This part holds the thrust bearings of an electric cylinder and joins its motor plate to its barrel. Heights are from the plate's face.

- Plate: a 48 mm bore on the axis. Four M6 screws come up through it on a 46.5 mm square.
- Barrel: 65 mm square, its end at 48 mm, with a 56 mm register. Those screws end in it. The joint takes a 52 × 2 O-ring.
- Bearings: two, 42 mm outside, from 2 to 28 mm. A ring with an M45 × 1.5 thread holds them down; its thread runs from 33 to 55 mm.
- A 30 mm lock nut turns below the bearings.
- An M6 bolt must push the motor away. Its axis is 14 mm up and 13 mm to one side; the motor's face is 60 mm from the cylinder's axis.

Thrust reaches 10 kN both ways. Build rate: 360 a year.

Barrel and bearings must share one axis, so I want their seats cut together. The block is turned from 65 mm square 6061-T6 bar, whose flats already match the barrel's; its corners are milled to the barrel's 5 mm radius. Spigot, bearing seat and thread are cut in one chucking.

The body is 48 mm high. A 47.95 mm pilot, 3 mm long, enters the plate, and a 55.95 mm spigot, 7 mm long, enters the barrel with a groove for the O-ring. The bearings stand on a shoulder with a 35 mm bore, which clears the lock nut by 2.5 mm all round. The shoulder is 5 mm thick; 10 kN shears it at 10,000 / (π × 42 × 5) = 15 MPa. Pull goes into the M45 thread.

Four 6.6 mm holes let the screws through to the barrel, so they clamp the whole stack. The side toward the motor has an M6 thread, 10 mm deep, for the pushing bolt.

The part in build123d (millimetres):

```python
"""Bearing block."""

from build123d import *

SLIP = 0.05
FORK_TOP = 69
CASE_HEIGHT = 59
PLATE_Z, PLATE_T = FORK_TOP + CASE_HEIGHT, 10
BLOCK_Z, BLOCK_HEIGHT = PLATE_Z + PLATE_T, 48
SQUARE = 65
SQUARE_R = 5
PORT_PITCH = 46.5
PORTS = [(x * PORT_PITCH / 2, y * PORT_PITCH / 2) for x in (-1, 1) for y in (-1, 1)]
REGISTER_D, SPIGOT = 56, 7
GROOVE_D, GROOVE_W, GROOVE_LAND = 52.8, 2.65, 2.2  # for an O-ring 52 x 2
BLOCK_PILOT_D, BLOCK_PILOT, BLOCK_CLEAR_D = 48, 3, 35
THRUST_D = 42
THRUST_W = 13
THRUST_Z = 140
RING_Z = THRUST_Z + 2 * THRUST_W
RING_THREAD = 45
JACK_Y = 13
JACK_Z = 152
JACK_DEPTH = 10
HUNG = (Align.CENTER, Align.CENTER, Align.MAX)


def eased(corners):
    """The points of a half section, from corners (diameter, z) or (diameter, z, chamfer)."""
    points = []
    for k, corner in enumerate(corners):
        if len(corner) == 2:
            points.append(corner)
            continue
        for other in (corners[k - 1], corners[(k + 1) % len(corners)]):
            way = Vector((other[0] - corner[0]) / 2, other[1] - corner[1]).normalized() * corner[2]
            points.append((corner[0] + 2 * way.X, corner[1] + way.Y))
    return points


def half_section(corners):
    """To be revolved about Z. It starts inside at the low end, and runs out, up and back in."""
    with BuildSketch(Plane.XZ) as section:
        with BuildLine():
            Polyline([(d / 2, z) for d, z in eased(corners)], close=True)
        make_face()
    return section.sketch


def groove(root, z, width):
    return half_section([(root, z), (root + 20, z), (root + 20, z + width), (root, z + width)])


def square_outline():
    with BuildSketch() as outline:
        RectangleRounded(SQUARE, SQUARE, SQUARE_R)
    return outline.sketch


AROUND = 92  # clear of the square's corners
SPIGOT_D = REGISTER_D - SLIP
THRUST_SEAT, RING_SEAT = THRUST_Z - BLOCK_Z, RING_Z - BLOCK_Z
BEARING_BLOCK = [(BLOCK_CLEAR_D, -BLOCK_PILOT, 0.4), (BLOCK_PILOT_D - SLIP, -BLOCK_PILOT, 0.5), (BLOCK_PILOT_D - SLIP, 0), (AROUND, 0), (AROUND, BLOCK_HEIGHT),
                 (SPIGOT_D, BLOCK_HEIGHT), (SPIGOT_D, BLOCK_HEIGHT + SPIGOT, 0.6), (RING_THREAD, BLOCK_HEIGHT + SPIGOT, 0.4), (RING_THREAD, RING_SEAT + 4),
                 (RING_THREAD + 0.4, RING_SEAT + 4), (RING_THREAD + 0.4, RING_SEAT), (THRUST_D, RING_SEAT, 0.75), (THRUST_D, THRUST_SEAT), (BLOCK_CLEAR_D, THRUST_SEAT)]
BLOCK_GROOVE = (GROOVE_D, BLOCK_HEIGHT + SPIGOT - GROOVE_LAND - GROOVE_W, GROOVE_W)

with BuildPart() as block:
    revolve(half_section(BEARING_BLOCK))
    extrude(square_outline(), amount=2 * BLOCK_HEIGHT, both=True, mode=Mode.INTERSECT)
    revolve(groove(*BLOCK_GROOVE), mode=Mode.SUBTRACT)
    with Locations(*PORTS):
        Hole(6.6 / 2)
    with Locations(Pos(SQUARE / 2, JACK_Y, JACK_Z - BLOCK_Z) * Rot(0, 90, 0)):
        Cylinder(6 / 2, JACK_DEPTH, align=HUNG, mode=Mode.SUBTRACT)
        Cylinder(5 / 2, JACK_DEPTH + 2, align=HUNG, mode=Mode.SUBTRACT)

result = block.part
```
